- Purpose: hangs a small camera between the two side walls of a racing quadcopter, so that the pilot can set its tilt by hand.
- Datum: middle of the pivot axis.
- Walls: 28 mm apart, 4.4 mm thick, with 3.2 mm holes on the pivot axis.
- Lens axis: square to the pivot and 14.7 mm below it.
- Lens: M12 × 0.5 thread, 15.2 mm long. At focus, 5.8 mm of it is in the camera. A lock ring 1.7 mm thick runs on the same thread in front.
- Camera: a 15 mm round nose faces the holder from behind.
- The angle must hold by itself: the 10 g camera turns the pivot with 12 N mm in a hard climb.
- Outdoors, up to 35 °C; 200 needed a year.

The lens thread sets the thickness. Of its 15.2 mm, the camera takes 5.8 and the lock ring 1.7, which leaves 7.7 mm. The holder is 7.4 mm thick, so the ring can clamp it against the camera's nose with 0.3 mm of thread to spare.

A ring 22 mm across with a 12.2 mm bore surrounds the barrel and leads up through a neck to two knuckles. A 1.4 mm slit runs from the bore up between them.

Over the knuckles it measures 26.4 mm. That leaves 0.8 mm at each wall for a 1 mm rubber washer, squeezed by a fifth. At about 0.8 MPa the two washers should hold some 60 N mm against the camera's 12 and the few that the holder itself adds, still to be tested. Each knuckle has a hole 6.5 mm deep for a threaded insert.

It is solid PETG, printed on its rear face so that the layers run round the ring.

The model, in build123d:

```python
"""Camera holder. A split ring round the lens, hung from two knuckles.

The origin is on the lens axis, midway through the holder's thickness and 14.7 mm below the pivot axis. +Y points up to the pivot, and +Z forward out of the lens.
"""

from build123d import *

UP = (Align.CENTER, Align.CENTER, Align.MIN)
INSERT_D = 4
INSERT_HOLE = 6.5
SQUEEZE = 0.2  # of a rubber washer's thickness, set by its screw
POD_GAP = 28
LENS_DROP, LENS_THREAD = 14.7, 12
HOLDER_T, HOLDER_RING, HOLDER_NECK, HOLDER_WAIST, HOLDER_SLIT = 7.4, 22, 13, 25, 1.4
FRICTION_T = 1
HOLDER_W = POD_GAP - 2 * FRICTION_T * (1 - SQUEEZE)


def rounded(corners):
    """A face through (x, y, radius) corners."""
    with BuildSketch() as face:
        with BuildLine():
            Polyline(*[c[:2] for c in corners], close=True)
        make_face()
        for x, y, radius in corners:
            if radius:
                fillet(face.vertices().sort_by_distance((x, y, 0))[0], radius)
    return face.sketch


def end_holes(width, spot, diameter, depth):
    """Blind holes from both ends of a cross piece, at spot (y, z)."""
    with BuildPart() as holes:
        with Locations(*[Pos(side * width / 2, *spot) * Rot(0, -90 * side, 0) for side in (-1, 1)]):
            Cylinder(diameter / 2, depth, align=UP)
    return holes.part


half = HOLDER_T / 2
with BuildPart() as holder:
    with BuildSketch(Plane.XY.offset(-half)):
        with BuildLine():
            belly = CenterArc((0, 0), HOLDER_RING / 2, -90, 90 + HOLDER_WAIST)
            throat = Line(belly @ 1, belly @ 1 + (belly % 1) * 3.5)
            scoop = TangentArc(throat @ 1, (HOLDER_NECK / 2 + 1.5, LENS_DROP - half), tangent=throat % 1)
            Polyline(scoop @ 1, (HOLDER_NECK / 2 + 1.5, LENS_DROP), (0, LENS_DROP))
            mirror(about=Plane.YZ)
        make_face()
    extrude(amount=HOLDER_T)
    extrude(Plane.YZ * Pos(LENS_DROP, 0) * rounded([(-half, -half, 0), (half - 2, -half, 0), (half, 2 - half, 1), (half, half, 3), (-half, half, 0)]), HOLDER_W / 2, both=True)
    Cylinder(LENS_THREAD / 2 + 0.1, HOLDER_T, mode=Mode.SUBTRACT)
    Box(HOLDER_SLIT, 2 * LENS_DROP, HOLDER_T, align=(Align.CENTER, Align.MIN, Align.CENTER), mode=Mode.SUBTRACT)
    add(end_holes(HOLDER_W, (LENS_DROP, 0), INSERT_D, INSERT_HOLE), mode=Mode.SUBTRACT)

result = holder.part
```
